Two small pumps hang side by side under a drone's nose, and this part carries them. Datum: the frame's centre line, midway between two cross beams.

The beams lie 67 ahead of and 67 behind the datum and are 16 wide. Each has two M4 threads in its underside, 30 either side of the centre line. The side beams' inner faces are 101 out.

Each pump weighs 340 g. Its feet have four holes for M4 screws, 56 across by 48 fore and aft, centred 36 out and 1 ahead of the datum. The pumps are screwed on from below, and once the electronics are in, nobody can reach the upper side with a spanner. Peak lift is 3.9 g, with the tank empty. The underside gets spray and washing water. Quantity: 1,000 a year.

Both pumps together load the part with 0.68 kg x 9.81 x 3.9 = 26 N, so a flat plate is enough and needs no folds. It is laser-cut from 3 mm 5052 and anodised.

It measures 146 x 150 mm. The 150 mm reaches exactly to the outer faces of both beams, and the width covers the pumps' feet, whose outer screws lie 64 mm out. Four clearance holes take the M4 screws into the beams.

Since nobody can hold a nut above it later, eight self-clinching M4 nuts are pressed in from the top. The pumps' screws then pull them into the plate. Their 5.4 mm holes are drilled in a jig, as the nuts need a round, close hole.

Between each pump's screws the plate does nothing, so a 38 x 76 mm window is cut out there. The two windows save about 46 g.

The part in CadQuery (millimetres):

```python
"""Pump plate. The origin lies on the frame's centre line, 195 behind the point midway between the two beams; z = 0 is the plate's underside."""

import cadquery as cq

SIDES = (1, -1)  # right, left; the nose points to +y
BEAM_W = 16
FRONT_BEAM, NOSE_BEAM = (128, 279), (262, 279)  # y, z
BEAM_TOP_X = 30
BELLY_T = 3
PUMP, PUMP_FEET = (36, 196, 221), (28, 24)
CLEAR = {3: 3.4, 4: 4.5, 5: 5.5, 6: 6.6}
CLINCH = {3: (4.2, 6.3, 1.5), 4: (5.4, 7.9, 2)}


def corners(x, y):
    return [(i * x, j * y) for i in SIDES for j in SIDES]


BEAM_TOPS = [(s * BEAM_TOP_X, y) for y, _ in (FRONT_BEAM, NOSE_BEAM) for s in SIDES]
PUMP_SPOTS = [(s * PUMP[0] + x, PUMP[1] + y) for s in SIDES for x, y in corners(*PUMP_FEET)]

plate = (
    cq.Workplane("XY")
    .moveTo(0, (FRONT_BEAM[0] + NOSE_BEAM[0]) / 2)
    .rect(146, NOSE_BEAM[0] - FRONT_BEAM[0] + BEAM_W)
    .pushPoints([(s * PUMP[0], PUMP[1]) for s in SIDES])
    .rect(38, 76)
    .extrude(BELLY_T)
    .edges("|Z")
    .fillet(8)
)
plate = plate.pushPoints(BEAM_TOPS).circle(CLEAR[4] / 2).cutThruAll()
plate = plate.pushPoints(PUMP_SPOTS).circle(CLINCH[4][0] / 2).cutThruAll()

result = plate
```
